Gloved users work a bench instrument through this panel, which lies flush in a recess of the top shell under a bonded film; 3,000 are needed a year, and they must not feed a fire. The recess is 298.8 mm wide and 2.5 deep, and places (right, down) count from its centre line, 1.3 below its upper edge: its lower edge lies 113 down at the sides and 129 in the middle, a 120 × 90 display view centres on (−47.5, 56.5) and a lamp on (135, 106). Keys come through at (−122, 25) and three places 21.5 apart below it, 14 across; at 112 down, four of 11, 30 apart about the display; from (40, 24), three by four of 12 at 16 pitch; at (93, 72) and (114.5, 48.5), of 12, the latter amid four triangles of 8.3 side 15 away; and at (133.5, 17), of 18; their 1.2 thick mats must stay down on a board 10.5 behind the face.

This panel does more than frame the keys: it also sets the distance to the board and holds the key mats down. All of that comes from one injection moulding in flame-retardant PC-ABS, 2.5 mm thick to fill the recess, with 0.3 mm free at each side.

The round key holes are 0.6 mm larger than the keys, so a key has 0.3 mm all round and does not rub. The edges of the display window flare outward by 10°.

Seven bosses reach back 10.5 mm from the face and carry the board. Their 2.3 mm cores take screws from behind and stop 1.9 mm below the face, so the surface under the film stays closed.

Between the keys, eight 2.2 mm posts end 1 mm above the board. They squeeze the 1.2 mm mats by 0.2 mm, so that a mat cannot lift beside a pressed key.

The part in build123d (millimetres):

```python
"""Fascia."""

from functools import cache
from math import radians, tan
from build123d import *

ADD = Mode.ADD
CUT = Mode.SUBTRACT


def slope(degrees):
    return tan(radians(degrees))


SKIN = 2.5
SCREEN_AT, SCREEN, LAMP_AT = (-47.5, -56.5), (120, 90), (135, -106)
KEY_BOARD_Z, KEY_PITCH, CURSOR, ARROW_STEP, SOFT_Y = -10.5, 16, (114.5, -48.5), 15, -112
SIDE_KEYS = [(-122, -25 - 21.5 * k, 14) for k in range(4)]
SOFT_KEYS = [(SCREEN_AT[0] + 30 * (k - 1.5), SOFT_Y, 11) for k in range(4)]
NUMBER_KEYS = [(40 + KEY_PITCH * i, -24 - KEY_PITCH * k, 12) for k in range(4) for i in range(3)]
NUMBER_KEYS += [(93, -72, 12), (*CURSOR, 12), (133.5, -17, 18)]
ARROWS = [Pos(*CURSOR) * Rot(0, 0, 90 * k) * Pos(ARROW_STEP, 0) for k in range(4)]
KEY_SCREWS = [(-138, -14), (-138, -100), (24, -14), (24, -108), (98, -16), (70, -88), (128, -88)]
MAT_POSTS = [(-122, -36), (-122, -79), (-77.5, SOFT_Y), (-17.5, SOFT_Y), (48, -32), (64, -64), (132, -70), (115, -14)]


def outline(points):
    """A polygon; a third number rounds that corner."""
    with BuildSketch() as s:
        Polygon(*[p[:2] for p in points], align=None)
        for u, v, r in (p for p in points if len(p) == 3):
            fillet(s.vertices().sort_by_distance((u, v, 0))[0], r)
    return s.sketch


def across(axis, at):
    return {"X": Plane.YZ.offset(at), "Y": Plane.XZ.offset(-at), "Z": Plane.XY.offset(at)}[axis]


def prism(axis, start, end, shape, mode=ADD):
    """A sketch or list of corners, extruded along an axis."""
    face = across(axis, start) * (outline(shape) if isinstance(shape, list) else shape)
    return extrude(face, end - start, dir=getattr(Axis, axis).direction, mode=mode)


def pad(size, z0, z1, at=(0, 0), r=0, draft=0, mode=ADD, axis="Z"):
    """A rectangle with corner radius r, from z0 to z1, narrowing by its draft."""
    def ring(less):
        corner = (max(r - less, 0.3),) if r else ()
        return outline([(at[0] + i * (size[0] / 2 - less), at[1] + k * (size[1] / 2 - less), *corner)
                        for i, k in ((-1, -1), (1, -1), (1, 1), (-1, 1))])
    if not draft:
        return prism(axis, z0, z1, ring(0), mode)
    return loft([across(axis, z0) * ring(0), across(axis, z1) * ring(abs(z1 - z0) * slope(draft))], ruled=True, mode=mode)


def turned(profile, places=((0, 0),), mode=ADD, axis="Z"):
    """A profile of radii and heights, revolved at each place."""
    way = -1 if axis == "Y" else 1
    solid = revolve(Plane.XZ * outline([(r, way * z, *rest) for r, z, *rest in profile]), Axis.Z, mode=Mode.PRIVATE)
    add([across(axis, 0) * Pos(u, v) * solid for u, v in places], mode=mode)


def pins(d, z0, z1, places=((0, 0),), draft=0, mode=ADD, axis="Z"):
    turned([(0, z0), (d / 2, z0), (d / 2 - abs(z1 - z0) * slope(draft), z1), (0, z1)], places, mode, axis)


def holes(d, z0, z1, places=((0, 0),), draft=0, axis="Z"):
    pins(d, z0, z1, places, draft, CUT, axis)


def fascia_corners(grow=0, top=0.9, bottom=0):
    x, y, r = 149 + grow, -113 - grow - bottom, max(5 + grow, 1)
    return [(-x, grow + top, r), (-x, y, r), (0, y - 16, 100), (x, y, r), (x, grow + top, r)]


def fascia_outline(*margins):
    return outline(fascia_corners(*margins))


def arrows(radius):
    with BuildSketch() as s:
        with Locations(*ARROWS):
            RegularPolygon(radius, 3)
        fillet(s.vertices(), 0.8)
    return s.sketch


@cache
def ring(bore, outside, high):
    with BuildPart() as p:
        turned([(bore / 2, 0), (outside / 2, 0), (outside / 2, high), (bore / 2, high)])
    return p.part


with BuildPart() as p:
    loft([across("Z", -SKIN) * fascia_outline(0, -1), fascia_outline(0.1)])
    pad(SCREEN, -SKIN, 0, SCREEN_AT, 1, -10, CUT)
    for x, y, d in SIDE_KEYS + SOFT_KEYS + NUMBER_KEYS:
        holes(d + 0.6, -SKIN, 0, [(x, y)])
    prism("Z", -SKIN, 0, arrows(5.4), CUT)
    holes(4.2, -SKIN, 0, [LAMP_AT])
    pins(6, KEY_BOARD_Z, -SKIN, KEY_SCREWS, -1)
    holes(2.3, KEY_BOARD_Z, -1.9, KEY_SCREWS)
    pins(2.2, KEY_BOARD_Z + 1, -SKIN, MAT_POSTS, -1)

result = p.part
```
